Please design the plate that carries one half of the tile in a score-and-snap cutter. It floats on six sprung mounts and sinks 3 mm when the tile is snapped, while a fixed ridge beside it stays put.

Datum is the plate's centre, top face. The mounts stand at 0 and ±280 mm lengthwise and ±28 mm across; each is held by a 5 mm stud. A rubber pad, 612 x 82 mm, is glued on top. The ridge's side is 48.5 mm from the centre and the base ends 51.5 mm out on the other side. Lengthwise there is a fence at 317 mm and a bracket at 332 mm. The deck lies 15 mm below when the plate is up.

Once it has bottomed, up to 1,250 N arrives through the broken tile. Grit and damp. Yearly need: 40,000.

This is a long, thin plate that must stay flat between mounts 280 mm apart. A flat 1.2 mm sheet would sag, so the edge is drawn down all round to a depth of 7.5 mm. The rim makes the section more than ten times as stiff for little weight. With the plate fully sunk, the rim is still 4.5 mm above the deck.

So the rim never lands, and on its six mounts alone the plate is too weak for the 1,250 N. Even spread over the whole length, that load bends the section at the middle mounts with 1,250 / 630 x 280² / 8 = 19,400 Nmm. The section modulus is about 39 mm³, which gives about 500 MPa, and DC01 yields at 280 MPa at most. A short piece of tile between two mounts is far worse. The designer of the sprung mounts is therefore asked for two hard ABS strips under each plate, 600 x 24 mm and 10.8 mm thick (15 - 3 - 1.2), one along each row of mounts, with 16 mm holes round the 14 mm springs. They are a separate piece, about 310 g the pair, and lie loose on the deck, where the springs keep them in place. Glued to the plate they would bow it by several millimetres over 30 °C, since ABS expands about six times as much as steel.

The plate is drawn to suit: its underside is flat over a width of 86 mm, and the strips take up 80 mm. It meets them as it bottoms, and they carry the load straight down. The sheet then spans only the 32 mm from strip to strip. With all 1,250 N on a piece of tile 100 mm long, it is bent with 1,250 / (100 x 82) x 32² / 8 = 19.5 Nmm per mm of length. That gives about 81 MPa in 1.2 mm sheet, and DC01 bears at least 140 MPa. The strips are pressed with 1,250 / (2 x 100 x 24) = 0.26 MPa, which is very little for ABS.

DC01 draws well, and one press stroke forms the rim. The draw asks for round corners: 12 mm in plan and 4 mm along the top edge. The holes are pierced afterwards so that they stay true, and the plate is powder-coated.

At 630 x 94 mm it leaves 1.5 mm to the ridge and 2 mm to the fence, so it can move without rubbing, and it holds the whole pad on its flat top. The six 5 mm holes take self-clinching studs. Their heads finish flush under the pad.

CAD program (FreeCAD, mm):

```python
"""Table."""

import FreeCAD as App
import Part
from FreeCAD import Vector

TABLE_L, TABLE_W, TABLE_H, TABLE_CORNER, TABLE_EDGE = 630, 94, 7.5, 12, 4
TABLE_T = 1.2
MOUNT_PITCH_X = 280
MOUNT_PITCH_Y = 56
STUD_D = 5
MOUNTS = [(i * MOUNT_PITCH_X, j * MOUNT_PITCH_Y / 2) for i in (-1, 0, 1) for j in (-1, 1)]


def table_form(inset):
    """The table's outside (inset 0) or inside (inset one thickness) as a solid."""
    length = TABLE_L - 2 * inset
    width = TABLE_W - 2 * inset
    form = Part.makeBox(length, width, TABLE_H - inset, Vector(-length / 2, -width / 2, -TABLE_H))
    corners = [e for e in form.Edges if e.BoundBox.ZLength > 1]
    form = form.makeFillet(TABLE_CORNER - inset, corners)
    top = max(form.Faces, key=lambda f: f.CenterOfMass.z)
    return form.makeFillet(TABLE_EDGE - inset, top.Edges)


# for M5 self-clinching studs
holes = [Part.makeCylinder(STUD_D / 2, TABLE_H, Vector(x, y, -TABLE_H)) for x, y in MOUNTS]

result = table_form(0).cut(table_form(TABLE_T)).cut(holes)
Part.show(result)
```
